Needed: a removable cover for the linkage of a two-jaw gripper, 5,000 a year. Fitters pull it off by hand for greasing. Datum: centre of its rim, z up, x across the width.

- It sits on a ring of 33.4 x 19 mm with R55 ends, whose 4.2 mm wide end tabs rise to z 2.6. Inside, the ring is open to y ±8.16, down to a floor at z -3.5.
- Jaw hubs, 4 mm thick, turn about x ±8.5, z 9. Their upper inner part has a 7.6 mm radius.
- It goes on from above with the jaws open. Their 4 mm necks then stick out at both ends, at z 3 to 7.
- A fork 12.2 x 8 mm rises to z 16.3 at the centre.
- Inside stands a block 30.4 x 16 mm, up to z 15; a 45 degree cone, 20 mm wide at the top, bevels it. Each broad side has a recess 11 mm wide to y ±6.1, crossed by a bead out to y ±6.8 from z -1.7 to -0.3.
- Pivot pins sit 5 mm deep in seats open at the block's broad face; they must not slide out.
- Closed jaw heads pass above z 19.

The cap carries no working load but must flex to snap on, so it is moulded in PA6 with a 1.2 mm wall.

Slots 4.4 mm wide start 6.8 mm from the centre and run down to the rim, because the open necks must pass in from below. The crown is 18 mm high, under the jaw heads. Scoops inside it clear hubs and fork by 0.3 mm; at the slots' inner ends the skin thins to about 0.6 mm.

The broad walls stand 0.14 to 0.3 mm off the block, so a pivot pin meets them long before it leaves its 5 mm seat.

Two ribs on each broad wall end in hooks below the rim, which catch 0.4 mm under the beads. The slots let the walls spread easily, so the catches stand at 60 degrees to the pull; a flatter slope would hold less. Much steeper ones could not be pulled off by hand: at a friction of 0.2, PA6 on aluminium, a catch locks from 79 degrees on, while 60 degrees slides free up to a friction of 0.57. Spreading the walls by 0.4 mm takes about 1 N in all, so at a friction of 0.2 I expect release at 1 x tan(60° + 11°), about 3 N, to be tested; that is enough to hold a cap of 3 g. A chamfer inside the rim leads the cap over the block.

The part in CadQuery (millimetres):

```python
"""Cap, built on the centre of its rim.

PIVOT_Z, DRIVE_Z, ROD_Z and CAP_Z are heights above the gripper's base, which lies 52.5 below the rim;
BEAD_Z is measured from 3.5 below the rim.
"""

import math
import cadquery as cq

DRAFT = 0.6  # degrees, on the mouldings
LEAN = math.tan(math.radians(DRAFT))
WIDTH, THICK, BODY_H = 33.4, 19, 49
SIDE_R = 55
PIVOT_X, PIVOT_Z = 8.5, 61.5
HUB_T = 4
HUB_INNER_R = 7.6
DRIVE_ARM = 4.5
SLOT_ANGLE = 42
DRIVE_X = PIVOT_X - DRIVE_ARM
DRIVE_Z = PIVOT_Z - DRIVE_ARM * math.tan(math.radians(SLOT_ANGLE))
FORK_T = 8
FORK_PIN_Z = 15.3
FORK_EYE, FORK_CORNER_R = 2.1, 1.5  # from a pin's axis to the fork's side and top
WAY_W = 2 * (DRIVE_X + FORK_EYE)
ROD_L = 17.55
ROD_Z = DRIVE_Z - FORK_PIN_Z - ROD_L
COVER_L = 15.15
RECESS_Y = 6.1
BARB = 0.4
BEAD_Z = 1.8
BAND_H, TRIM_CORNER_R = 3.5, 0.8
CAP_Z = BODY_H + BAND_H
CAP_H, DOME_R, CAP_SLOT_W, CAP_SLOT_X = 18, 38, 4.4, 6.8
CAP_BLENDS = ((2.2, 6.5), (4.7, 4.6), (7.2, 2.7), (9.7, 1))  # distance from the middle plane, radius there
CAP_WALL, CAP_GAP, CAP_LEAD = 1.2, 0.3, 0.5
HOOK_PITCH, HOOK_W, HOOK_T, HOOK_Y = 5, 0.8, 0.8, RECESS_Y + CAP_GAP
HOOK_DROP, HOOK_TOP, HOOK_PLAY, BARB_LAND, BARB_ROOM = 3.3, 16.5, 0.1, 0.3, 0.15
RELEASE_ANGLE = 60  # degrees from the way of the pull; from 79 on, PA6 locks on aluminium
RELEASE_SLOPE = 1 / math.tan(math.radians(RELEASE_ANGLE))
STROKE_OUT = BODY_H - COVER_L - ROD_Z


def side_x(y):
    """Half the width of the common outline at y."""
    return WIDTH / 2 - SIDE_R + math.sqrt(SIDE_R**2 - y**2)


def plan(corner_r, wall=0):
    """The outline that the cap shares with the ring and the block, drawn in by a wall."""
    x, y = side_x(THICK / 2 - wall) - wall, THICK / 2 - wall
    outline = (
        cq.Workplane("XY")
        .moveTo(x, -y)
        .threePointArc((WIDTH / 2 - wall, 0), (x, y))
        .lineTo(-x, y)
        .threePointArc((wall - WIDTH / 2, 0), (-x, -y))
        .close()
        .val()
    )
    face = cq.Face.makeFromWires(outline)
    return face.fillet2D(corner_r, face.Vertices()).outerWire()


def tapered(corner_r, wall, z0, z1, lean):
    """The common outline, drawn in by a wall at z0, and by lean more at z1."""
    low = plan(corner_r, wall).moved(cq.Location((0, 0, z0)))
    high = plan(corner_r, wall + lean).moved(cq.Location((0, 0, z1)))
    return cq.Workplane(obj=cq.Solid.makeLoft([low, high]))


def cap_section(y, blend, wall):
    """The cap's skin, or the room inside it, across the width at y."""
    foot, half = -wall, side_x(y) - wall
    centre_z = CAP_H - DOME_R
    dome_r = math.sqrt((DOME_R - wall) ** 2 - y**2)
    # the corner where the leaning side meets the dome
    reach = half - LEAN * centre_z
    rise = (reach * LEAN + math.sqrt(dome_r**2 * (1 + LEAN**2) - reach**2)) / (1 + LEAN**2)
    x, z = reach - LEAN * rise, centre_z + rise
    section = (
        cq.Workplane("XZ", origin=(0, y, 0))
        .moveTo(half + LEAN * wall, foot)
        .lineTo(x, z)
        .threePointArc((0, centre_z + dome_r), (-x, z))
        .lineTo(-half - LEAN * wall, foot)
        .close()
        .val()
    )
    face = cq.Face.makeFromWires(section)
    corners = [v for v in face.Vertices() if v.Z > CAP_H / 4]
    return face.fillet2D(max(blend - wall, TRIM_CORNER_R), corners).outerWire()


def cap_form(wall=0):
    rows = [(-y, r) for y, r in reversed(CAP_BLENDS)] + list(CAP_BLENDS)
    half, top = THICK / 2 - wall, THICK / 2 - wall - LEAN * 2 * CAP_H
    sides = (
        cq.Workplane("YZ")
        .polyline([(-half - LEAN * CAP_H, -CAP_H), (half + LEAN * CAP_H, -CAP_H), (top, 2 * CAP_H), (-top, 2 * CAP_H)])
        .close()
        .extrude(WIDTH, both=True)
    )
    return (
        cq.Workplane(obj=cq.Solid.makeLoft([cap_section(y, r, wall) for y, r in rows]))
        .intersect(sides)
        .faces("%PLANE")
        .filter(lambda f: abs(f.Center().y) > half / 2)
        .edges()
        .filter(lambda e: e.Center().z > 1)
        .fillet(TRIM_CORNER_R - wall / 3)
    )


def cap_slots():
    foot, top = CAP_SLOT_W / 2 - LEAN * CAP_H, CAP_SLOT_W / 2 + LEAN * 2 * CAP_H
    return (
        cq.Workplane("YZ", origin=(CAP_SLOT_X, 0, 0))
        .polyline([(-foot, -CAP_H), (foot, -CAP_H), (top, 2 * CAP_H), (-top, 2 * CAP_H)])
        .close()
        .extrude(WIDTH / 2)
        .mirror("YZ", union=True)
    )


def cap_scoops():
    """Room under the crown for the hubs, and for the fork at the top of its stroke."""
    hubs = (
        cq.Workplane("XZ", origin=(0, 0, PIVOT_Z - CAP_Z))
        .pushPoints([(-PIVOT_X, 0), (PIVOT_X, 0)])
        .circle(HUB_INNER_R + CAP_GAP)
        .extrude(HUB_T / 2 + CAP_GAP, both=True)
        .intersect(cq.Workplane("XY").box(2 * CAP_SLOT_X, THICK, 2 * CAP_H, centered=(True, True, False)))
    )
    fork = (
        cq.Workplane("XY", origin=(0, 0, DRIVE_Z + STROKE_OUT - CAP_Z))
        .box(WAY_W + 2 * CAP_GAP, FORK_T + 2 * CAP_GAP, 2 * (FORK_EYE + CAP_GAP))
        .edges("|Y")
        .fillet(FORK_CORNER_R + CAP_GAP)
    )
    return hubs.union(fork)


def cap_lead():
    """The chamfer inside the rim."""
    return tapered(TRIM_CORNER_R / 2, CAP_WALL - CAP_LEAD, 0, 2 * CAP_LEAD, 2 * CAP_LEAD)


def cap_hooks():
    """Ribs on the broad walls that end in hooks below the rim, notched for the block's beads; the walls are their springs."""
    notch, root = HOOK_Y + BARB + HOOK_PLAY, THICK / 2 - CAP_WALL + HOOK_PLAY
    catch = BEAD_Z - BAND_H - BARB_ROOM - RELEASE_SLOPE * BARB
    thick = HOOK_W / 2 + LEAN * (HOOK_DROP + HOOK_TOP)
    flanks = (
        cq.Workplane("XZ")
        .polyline([(-HOOK_W / 2, -HOOK_DROP), (HOOK_W / 2, -HOOK_DROP), (thick, HOOK_TOP), (-thick, HOOK_TOP)])
        .close()
        .extrude(THICK, both=True)
    )
    hook = (
        cq.Workplane("YZ")
        .polyline([
            (notch, -HOOK_DROP), (notch + HOOK_T, -HOOK_DROP), (notch + HOOK_T, 0), (root + CAP_LEAD, 0), (root, 2 * CAP_LEAD), (root, HOOK_TOP),
            (HOOK_Y - LEAN * HOOK_TOP, HOOK_TOP), (HOOK_Y, 0), (notch, 0), (notch, catch + RELEASE_SLOPE * (BARB + HOOK_PLAY)),
            (HOOK_Y, catch), (HOOK_Y, catch - BARB_LAND),
        ])
        .close()
        .extrude(HOOK_W, both=True)
        .intersect(flanks)
    )
    return (
        hook.translate((-HOOK_PITCH / 2, 0, 0))
        .union(hook.translate((HOOK_PITCH / 2, 0, 0)))
        .mirror("XZ", union=True)
    )


result = (
    cap_form()
    .cut(cap_form(CAP_WALL))
    .cut(cap_lead())
    .cut(cap_slots())
    .cut(cap_scoops())
    .union(cap_hooks())
)
```
